Cleaned crankcase fumes leave a mower's oil separator through a neck on top, under a rain hat. Heights are from the separator's flat top, a 1.2 mm steel sheet with a 44 hole. A disc, 45.6 across and 4 thick, is welded into the neck's upper end with its rim flush at 51, and carries the hat. The hat is 93 across and its lower rim hangs at 29. Fumes arrive through a 7.5 bore and must escape without back pressure, while rain from any side stays out. Branches may knock the hat. 400 are wanted yearly.

Tube does this without any forming. I saw S235 tube, 50 × 2, to 51 mm. Its 46 mm bore takes the disc with 0.2 mm all round, and its foot stands on the sheet outside the 44 mm hole, where it can be welded. The wall is thicker than the sheet, so a knock on the hat should dent the sheet before the tube.

The fumes leave sideways through four 14 mm holes, centred at 37. They span 30 to 44, so their lower edges are 1 mm above the hat's rim and level rain meets the hat first. Above them 3 mm remain to the disc. Together they open 616 mm², about fourteen times the inlet's 44 mm², so they add no back pressure worth counting.

CAD program (OpenSCAD, mm):

```openscad
// Canister neck. Reaches up into the hat.

$fn = 96;

NECK_D = 50;
NECK_WALL = 2;
NECK_H = 51;
WINDOW_D = 14;  // four outlets in the neck, under the hat
WINDOW_Z = 37;

eps = 0.01;

module neck() {
    difference() {
        cylinder(d = NECK_D, h = NECK_H);
        translate([0, 0, -eps])
            cylinder(r = NECK_D / 2 - NECK_WALL, h = NECK_H + 2 * eps);
        for (a = [0, 90])
            translate([0, 0, WINDOW_Z])
                rotate([90, 0, a])
                    cylinder(d = WINDOW_D, h = NECK_D + 2 * eps, center = true);
    }
}

neck();
```
